- Standing axle on which the small drum of a wool carder turns.
- Datum: front frame's inner face, counting rearward; the rear frame's is at 120.
- Each frame has a slot 8.1 mm high, 10.7 mm long and 5.2 mm deep, with 2 mm corner radii. The axle's ends slide in these by 0.7 mm and must not turn.
- A steel sleeve's foot stands in each slot, 5 mm in. An M4 × 12 screw comes through it, 8 mm past the foot, and pulls the axle's end against it with up to 1,875 N.
- Two bearings, 10 mm bore and 5 mm wide, inner rings 12.9 mm outside, sit at 27 to 32 and 111 to 116. They need locating on their inward sides, with 0.4 mm of float in all.
- The drum's bore is 17 mm between them.
- In a jam at the drum's mid-width, the front bearing presses with up to 410 N, the rear with 135 N.
- 300 a year.

The two sleeve feet are 130 mm apart, and that is the length. The ends are 10 mm for the bearings. Between them the axle is 12 mm, so its shoulders touch only the inner rings. The rear shoulder stands 0.4 mm short of its bearing, which is the float.

Two flats, 8 mm apart, fit each end to its slot with 0.1 mm of play. They are 5.3 mm long, a little more than the 5 mm that enters, so the round part can't foul the frame. Each end has an M4 thread 13 mm deep, so the screw clamps before it bottoms.

If all the jam forces add up, the front frame carries about 315 N, 32 mm from the front bearing. That is 315 × 32 / 98 mm³ = 103 MPa in the 10 mm section, modest for steel. So I choose free-cutting 11SMnPb30, which turns and taps quickly. The flats are milled, and the axle is blackened.

The model, in CadQuery:

```python
"""Licker-in axle. Its front end is z = 0, 5 mm in front of the front frame's inner face, and it reaches rearward along -z."""

import cadquery as cq

BASE_W = 120
GEAR_T = 14
GEAR_HUB_L = 6
SPIGOT_L = 3
BEARING_ID = 10
BEARING_W = 5
SIDE_GAP, END_FLOAT = 4, 0.4  # from the rear bearing to the rear frame, and from the rear shoulder to that bearing
AXLE_D, AXLE_SEAT, AXLE_AF, AXLE_FLAT_L, CHAMFER = 12, 5, 8, 5.3, 0.5
END_THREAD, END_TAP_DEEP, TAP_ROOM, TAP_PITCH = 4, 13, 2.5, 0.7
INSIDE = BASE_W / 2
GEAR_Y, GEAR_L = SIDE_GAP - INSIDE, GEAR_T + GEAR_HUB_L
AXLE_L = BASE_W + 2 * AXLE_SEAT
DRUM_Y = GEAR_Y + GEAR_L
LONG_SPACER_L = DRUM_Y + SPIGOT_L + INSIDE
AXLE_FRONT, AXLE_REAR = AXLE_SEAT + LONG_SPACER_L + BEARING_W, AXLE_SEAT + SIDE_GAP + BEARING_W + END_FLOAT


def tapped_hole(body, end, d, depth):
    core = d - TAP_PITCH
    body = body.faces(end).workplane().hole(d, depth)
    return body.faces(end).workplane().hole(core, depth + TAP_ROOM)


axle = (
    cq.Workplane("XY")
    .circle(BEARING_ID / 2)
    .extrude(-AXLE_L)
    .faces("<Z or >Z")
    .edges()
    .chamfer(CHAMFER)
)
axle = axle.union(
    cq.Workplane("XY", origin=(0, 0, -AXLE_FRONT))
    .circle(AXLE_D / 2)
    .extrude(-(AXLE_L - AXLE_FRONT - AXLE_REAR))
)
for end in (">Z", "<Z"):
    axle = tapped_hole(axle, end, END_THREAD, END_TAP_DEEP)
    axle = (  # flats guide it in the frames' slots and keep it from turning
        axle.faces(end)
        .workplane()
        .rarray(1, AXLE_AF + AXLE_D, 1, 2)
        .rect(AXLE_D, AXLE_D)
        .cutBlind(-AXLE_FLAT_L)
    )

result = axle
```
